- Two opening springs throw a breaker's contacts apart by turning its 22 mm pole shaft. This part links one spring to the shaft.
- Datum: the shaft's axis. Spring anchor: 30 mm forward and 115 mm up.
- Contacts open, the spring's moving end must be 30 mm forward and 11 mm up. Closing turns the shaft 49°, and that end moves down.
- The spring hooks on a grooved post, 8 mm in diameter and 20 mm long. Its neck is 15.8 mm from the end that this part holds.
- Spring force: 7.5 N/mm × 14 mm = 105 N open, and 7.5 × 40.5 = 304 N closed.
- Room: a cover's ribs 42 mm in front of the axis, and the case wall 18 mm behind it.
- 10,000 operations at −20 to 60 °C, with a sudden stop at each end.
- Make 3,000 a year.

The spring's moving end has to sit √(30² + 11²) = 32 mm from the shaft's axis, so the crank's post hole is at that radius. The part is laser-cut from 4 mm S355, a steel that welds well to the shaft.

The shaft hole is 22.1 mm, so the crank slides on and is turned to its angle before welding. The post hole is 7.98 mm, a press fit for the 8 mm post. The laser holds only about ±0.1 mm, so it cuts this hole 0.5 mm small, and a drill then brings it to size.

The post stands out to one side, and the spring pulls 13.8 mm from the middle of the plate. This tilts the post in its hole. The pressure at the hole's edges reaches about 6 × 304 × 13.8 / (8 × 4²) + 304 / (8 × 4) = 206 MPa, which S355 bears with some margin. A rim of 5 mm surrounds the hole.

The outline has a second, undrilled lobe 28 mm from the axis. The crank reaches 41 mm from the axis and so clears the cover.

CAD program (FreeCAD, mm):

```python
"""Spring crank."""

import FreeCAD as App
import Part
from FreeCAD import Vector
from math import acos, asin, atan2, cos, degrees, dist, radians, sin


def polar(centre, radius, angle):
    return (centre[0] + radius * cos(radians(angle)), centre[1] + radius * sin(radians(angle)))


def heading(a, b):
    return degrees(atan2(b[1] - a[1], b[0] - a[0]))


def turned(point, centre, angle):
    return polar(centre, dist(centre, point), heading(centre, point) + angle)


def elbow(a, first, b, second, hand):
    """Where two links from a and b meet; hand 1 lies left of the line a-b."""
    gap = dist(a, b)
    return polar(a, first, heading(a, b) + hand * degrees(acos((first**2 + gap**2 - second**2) / (2 * first * gap))))


PLAY = 0.1
PRESS = 0.02
SHAFT_D = 22
SPLIT = 190
LOWER_Z = 120
CARRIER_PIVOT = (SPLIT, LOWER_Z)
CARRIER_OPEN = 17
CARRIER_PIN = (162, 205)
PIN_D = 8
POLE_SHAFT = (90, 232)
CRANK_R = 32
POLE_LINK = 48
PLATE_T = 4
OPEN_CARRIER_PIN = turned(CARRIER_PIN, CARRIER_PIVOT, CARRIER_OPEN)
CRANK_PIN = elbow(POLE_SHAFT, CRANK_R, OPEN_CARRIER_PIN, POLE_LINK, -1)
TOGGLE_PIN = polar(POLE_SHAFT, 28, heading(POLE_SHAFT, CRANK_PIN) - 39)
CRANK_BOSS = 9


def place(point):
    """The product's (y, z) on the plate's left face, with the origin on the pole shaft."""
    return Vector(-PLATE_T / 2, point[0] - POLE_SHAFT[0], point[1] - POLE_SHAFT[1])


def line(a, b):
    return Part.LineSegment(place(a), place(b)).toShape()


def arc(centre, radius, start, end):
    """Counterclockwise from start to end, in degrees."""
    points = [place(polar(centre, radius, angle)) for angle in (start, (start + end) / 2, end)]
    return Part.Arc(*points).toShape()


def hole(centre, d):
    return Part.makeCylinder(d / 2, PLATE_T + 2, place(centre) - Vector(1, 0, 0), Vector(1, 0, 0))


def make_spring_crank():
    """Carries the post of an opening spring.

    The origin lies on the shaft's axis; y points to the rear and z up. The post hole is drawn below the shaft.
    With the contacts open, the crank stands turned by -112 degrees about x, which brings the hole 30 mm forward and 11 mm up.
    """
    hub = 29 / 2
    to_toggle = heading(POLE_SHAFT, TOGGLE_PIN)
    to_crank = heading(POLE_SHAFT, CRANK_PIN)
    across = heading(TOGGLE_PIN, CRANK_PIN)

    # The outer tangents of the bosses run into the hub
    spread = degrees(asin(CRANK_BOSS / hub))
    hub_start = to_crank + spread
    hub_end = to_toggle - spread + 360

    rim = Part.Wire([
        line(polar(POLE_SHAFT, hub, hub_end), polar(TOGGLE_PIN, CRANK_BOSS, to_toggle - 90)),
        arc(TOGGLE_PIN, CRANK_BOSS, to_toggle - 90, across - 90),
        line(polar(TOGGLE_PIN, CRANK_BOSS, across - 90), polar(CRANK_PIN, CRANK_BOSS, across - 90)),
        arc(CRANK_PIN, CRANK_BOSS, across - 90, to_crank + 90),
        line(polar(CRANK_PIN, CRANK_BOSS, to_crank + 90), polar(POLE_SHAFT, hub, hub_start)),
        arc(POLE_SHAFT, hub, hub_start, hub_end),
    ])
    crank = Part.Face(rim).extrude(Vector(PLATE_T, 0, 0))
    crank = crank.cut(hole(POLE_SHAFT, SHAFT_D + PLAY))
    return crank.cut(hole(CRANK_PIN, PIN_D - PRESS))


result = make_spring_crank()
Part.show(result)
```
